Design the former for one half of a braking resistor's element. The element holds two, so 40,000 are needed a year.

- Wire: 0.4 mm bare resistance wire, 8.7 ohm/m, wound in one layer at a pitch of at least 0.6 mm, to give 50 ohm within 10%.
- Ends: a spring band 4 mm wide sits flush with each end. Its free bore is 11.4 mm, and it should be stretched by 0.6 mm. It is pushed on from the end.
- Supports: a peg 3.6 mm in diameter and 4 mm long enters each end on the axis, with cement round it.
- Room: 100 mm long.
- Heat: the wire peaks near 560 °C for a moment at each stop; the steady level is up to 160 °C.
- Voltage: about 390 V from end to end.
- It is buried in cement after winding.

Bare wire at 560 °C needs a former that insulates when hot, so this is a steatite tube. It has one section throughout, which suits extrusion; it is cut and chamfered green, then fired.

The outside is 12 mm, which stretches the bands by the required 0.6 mm. One turn is then π x 12.4 = 39 mm long, and 50 ohm takes 148 turns. At 0.61 mm pitch they fill 90 mm. Adding 4 mm for each band gives a length of 98 mm.

Firing scatter of 1% on the diameter moves the resistance by about 1%, well inside the 10% allowed, so the tube needs no grinding.

The 4 mm bore leaves 0.2 mm round the pegs for cement. A 0.5 mm chamfer on the outer edges lets the bands climb on.

The part in FreeCAD (millimetres):

```python
"""Core."""

import FreeCAD as App
import Part
from FreeCAD import Vector

CORE_D, CORE_BORE, CORE_L, CORE_CHAMFER = 12, 4, 98, 0.5


def tube(outside, bore, length):
    """A tube along x, about its middle."""
    start = Vector(-length / 2, 0, 0)
    axis = Vector(1, 0, 0)
    outer = Part.makeCylinder(outside / 2, length, start, axis)
    inner = Part.makeCylinder(bore / 2, length, start, axis)
    return outer.cut(inner)


def make_core():
    core = tube(CORE_D, CORE_BORE, CORE_L)
    rims = [e for e in core.Edges
            if isinstance(e.Curve, Part.Circle) and abs(e.Curve.Radius - CORE_D / 2) < 1e-6]
    return core.makeChamfer(CORE_CHAMFER, rims)


result = make_core()
Part.show(result)
```
